At the hand end of a wrist linkage, a link must pivot on a bracket and also swivel about its own length. This part makes both joints. Datum: the bracket's pivot axis, with x running back along the link.

The bracket's lugs are 9 mm apart; the pivot turns in two flanged bushes, 5.5 outside, flanges 0.75 thick. The link is a 12 mm round bar whose flange bush begins at x 12, with a 0.3 mm lead-in at the mouth of its bore. Inside it are two 6 mm bores: one 8 long from x 12, one 6 long from x 29. Its hollow is 8 across and open behind. A hardened 2.5 mm pin, set across the part at x 23.5, limits the swivel to ±15° in a slot in the link.

A stalled drive bends the joint with 1.1 N m. End play should be about 0.3 mm. Thirty a year; sweat is likely.

The bending passes through the swivel, so its stem is in one piece with the eye. A screwed-in stem would put a thread at the most loaded section. At 5.97 mm the root sees 1,100 / 20.9 = 53 MPa, which suits 6061-T6. A 0.4 mm fillet eases the corner.

The stem is 23.3 mm long, so it passes both bores and ends 0.3 mm beyond the second. An M4 screw in its end keeps it in; the head stops on the stem and leaves that 0.3 mm as end play. The screw carries no bending.

The other end is a 12 mm ball-ended bar with flats 7.2 mm apart: lug gap less two flanges and 0.3 mm play. The flats stop 1.5 mm short of the shoulder, which stays fully round against the bush's flange.

Stem and ball are turned together, then the flats are milled and the bush and pin seats reamed.

The part in build123d (millimetres):

```python
"""Eye. Its stem swivels in the front link and carries the wrist drives' bending"""

import math
from build123d import *

BUSH_OD = 5.5
FLANGE_T = 0.75
STEM_D = 6
SWIVEL_FLANGE_T = 1
SLEEVE_L = 6
STOP_PIN_D = 2.5
SLIP_FIT = 0.03  # of a pin in its reamed hole, for retaining compound
LUG_GAP = 9
EDGE = 0.3  # lead-ins and broken edges
BAR_D, EYE_L, FLAT_L = 12, 12, 10.5
EYE_W = LUG_GAP - 2 * FLANGE_T - 0.3
SLEEVE_FROM, SWIVEL_PLAY, STEM_PLAY = 16, 0.3, 0.03  # swivel of the front link
STEM_L, STEM_ROOT = SWIVEL_FLANGE_T + SLEEVE_FROM + SLEEVE_L + SWIVEL_PLAY, 0.4
STEM_THREAD, STEM_PILOT, STEM_PILOT_D = 7.2, 8.5, 3.3
SWIVEL_PIN_AT = 11.5
Z_TO_FAR = Rot(-90, 0, 0)
SWIVEL_PIN = Pos(EYE_L + SWIVEL_PIN_AT, 0, 0) * Rot(180, 0, 0)  # on the eye; its z points to the link's upper side


def turned(*points):
    """Half a section through z, from (radius, z) points."""
    with BuildSketch(Plane.XZ) as half:
        with BuildLine():
            Polyline(*points, close=True)
        make_face()
    return half.sketch


def bore(d, start, end):
    """Half the section of a through hole along z, with a lead-in at both mouths."""
    r = d / 2
    return turned((0, start), (r + EDGE, start), (r, start + EDGE), (r, end - EDGE), (r + EDGE, end), (0, end))


def bore_along_y(d, start, end):
    return Z_TO_FAR * bore(d, start, end)


def bar_section(pivot, end):
    """Half the section of a round bar from its ball end at the pivot up to x = end."""
    r = BAR_D / 2
    with BuildSketch() as half:
        with BuildLine():
            Polyline((pivot, r), (end, r), (end, 0), (pivot - r, 0))
            RadiusArc((pivot - r, 0), (pivot, r), r)
        make_face()
    return half.sketch


def eye_flats(pivot):
    """What is cut from both sides of a bar, so that it fits between the lugs."""
    with BuildSketch() as flats:
        with Locations(*[(pivot, s * (EYE_W + BAR_D) / 2) for s in (-1, 1)]):
            Rectangle(2 * FLAT_L, BAR_D)
    return flats.sketch


r, pilot = (STEM_D - STEM_PLAY) / 2, STEM_PILOT_D / 2
floor = STEM_L - STEM_PILOT
with BuildPart() as eye:
    revolve(bar_section(0, EYE_L), Axis.X)
    revolve(Plane.YZ.offset(EYE_L) * turned((0, 0), (r, 0), (r, STEM_L - EDGE), (r - EDGE, STEM_L), (pilot, STEM_L), (pilot, floor),
                                            (0, floor - pilot * math.tan(math.radians(20)))), Axis.X)
    fillet(eye.edges().filter_by(GeomType.CIRCLE).filter_by_position(Axis.X, EYE_L - 0.1, EYE_L + 0.1).sort_by(SortBy.RADIUS)[0], STEM_ROOT)
    with Locations(Plane.YZ.offset(EYE_L + STEM_L)):
        Hole(2, STEM_THREAD)  # M4
    with Locations(SWIVEL_PIN):
        Hole((STOP_PIN_D + SLIP_FIT) / 2)
    extrude(eye_flats(0), BAR_D, both=True, mode=Mode.SUBTRACT)
    revolve(bore_along_y(BUSH_OD, -EYE_W / 2, EYE_W / 2), Axis.Y, mode=Mode.SUBTRACT)

result = eye.part
```
